- Carries the electronics of a towing robot above its battery, and lifts out as one wired unit.
- Datum: the rear fixing hole in the side walls, and the centre plane (left positive). Millimetres.
- Walls are 536 apart. Each has holes for M5 screws at 0, 160 and 320, 22 below the units' bases.
- Units, by middle and hole spacing, all M4 from below: computer (230, −130), 146 × 136; router (30, −110), 46 × 66; safety controller (245, 50), 116 × 46; converter (245, 200), 86 × 36.
- Circuit board at (50, 130): six M3 fixings, two rows 100 apart, 55 pitch, its underside 7 above the units' bases.
- Cables rise in 50 mm grommets at (240, 122), (245, −17) and (310, −17).
- Lift parts reach forward to −34.
- About 3 kg of load, jolts from floor joints, 60 a year.

Three kilograms over a 535 mm span is a light load, so weight and easy removal decide. The shelf is 3 mm aluminium 5052, laser-cut and bent twice.

The two sides next to the walls turn down into lips 35 mm high overall. They carry the fixings: M5 clinch nuts pressed into 6.4 mm holes, so the screws go in from outside the walls and nobody holds a nut inside. The width leaves 0.5 mm a side for sliding between coated walls.

It runs from 30 mm behind the datum to 350 mm ahead, which holds every unit and stays 4 mm clear of the lift.

Units are screwed from below through 4.5 mm holes before the shelf goes in. The board's standoffs are pressed into 4.2 mm holes, and three 50 mm holes take the grommets.

The model, in OpenSCAD:

```openscad
/*
Shelf.

x runs forward, y to the left from the centre plane, z up from the floor. The datum, the walls' rear fixing hole, lies at x = -70, z = 381.
*/

$fn = 96;
eps = 0.1;

SIDES = [1, -1];  // left, right
WALL_Y = 268;
WALL_T = 3;
WALL_OUT = WALL_Y + WALL_T;
FIT_GAP = 0.5;  // a side, for what slides in between the welded and coated walls or over them
WALL_FIT = WALL_Y - FIT_GAP;
GROMMET_HOLE = 50;
SHELF_WAYS = [[170, 122], [175, -17], [240, -17]];
SHELF_X = [-100, 280];
SHELF_Z = 400;
SHELF_T = 3;
SHELF_LIP = 32;
SHELF_SCREWS = [for (x = [-70, 90, 250]) [x, SHELF_Z - 19]];

// units on the shelf: [at, size]
COMPUTER = [[160, -130], [170, 160]];
ROUTER = [[-40, -110], [70, 90]];
SAFETY = [[175, 50], [140, 70]];
CONVERTER = [[175, 200], [110, 60]];
UNIT_INSET = 12;
BOARD_AT = [-20, 130];
BOARD_HOLES = [for (s = SIDES, y = [-55, 0, 55]) [s * 50, y]];
M4_CLEAR = 4.5;
CLINCH_HOLE = 6.4;
STANDOFF_HOLE = 4.2;

function grid(dx, dy, about = [0, 0]) =
    [for (i = SIDES, j = SIDES) about + [i * dx / 2, j * dy / 2]];

function unit_holes(unit) =
    grid(unit[1][0] - 2 * UNIT_INSET, unit[1][1] - 2 * UNIT_INSET, unit[0]);

SHELF_UNIT_SCREWS = [for (unit = [COMPUTER, ROUTER, SAFETY, CONVERTER], p = unit_holes(unit)) p];
BOARD_SCREWS = [for (p = BOARD_HOLES) BOARD_AT + p];

// A rectangle about the centre plane with its top corners rounded.
module arch(half, bottom, top, r) {
    hull() {
        translate([-half, bottom])
            square([2 * half, top - r - bottom]);
        for (s = SIDES)
            translate([s * (half - r), top - r])
                circle(r);
    }
}

// The section of a sheet bent down at both sides, with that inside radius.
module bent(half, bottom, top, t, radius) {
    difference() {
        arch(half, bottom, top, radius + t);
        arch(half - t, bottom - eps, top - t, radius);
    }
}

module shelf_holes(d, places) {
    for (p = places)
        translate([p[0], p[1], SHELF_Z - eps])
            cylinder(d = d, h = SHELF_T + 2 * eps);
}

module shelf() {
    difference() {
        translate([SHELF_X[0], 0, 0])
            rotate([90, 0, 90])
                linear_extrude(SHELF_X[1] - SHELF_X[0])
                    bent(WALL_FIT, SHELF_Z - SHELF_LIP, SHELF_Z + SHELF_T, SHELF_T, SHELF_T);

        shelf_holes(M4_CLEAR, SHELF_UNIT_SCREWS);
        shelf_holes(STANDOFF_HOLE, BOARD_SCREWS);
        shelf_holes(GROMMET_HOLE, SHELF_WAYS);

        for (p = SHELF_SCREWS)
            translate([p[0], 0, p[1]])
                rotate([90, 0, 0])
                    cylinder(d = CLINCH_HOLE, h = 2 * WALL_OUT, center = true);
    }
}

shelf();
```
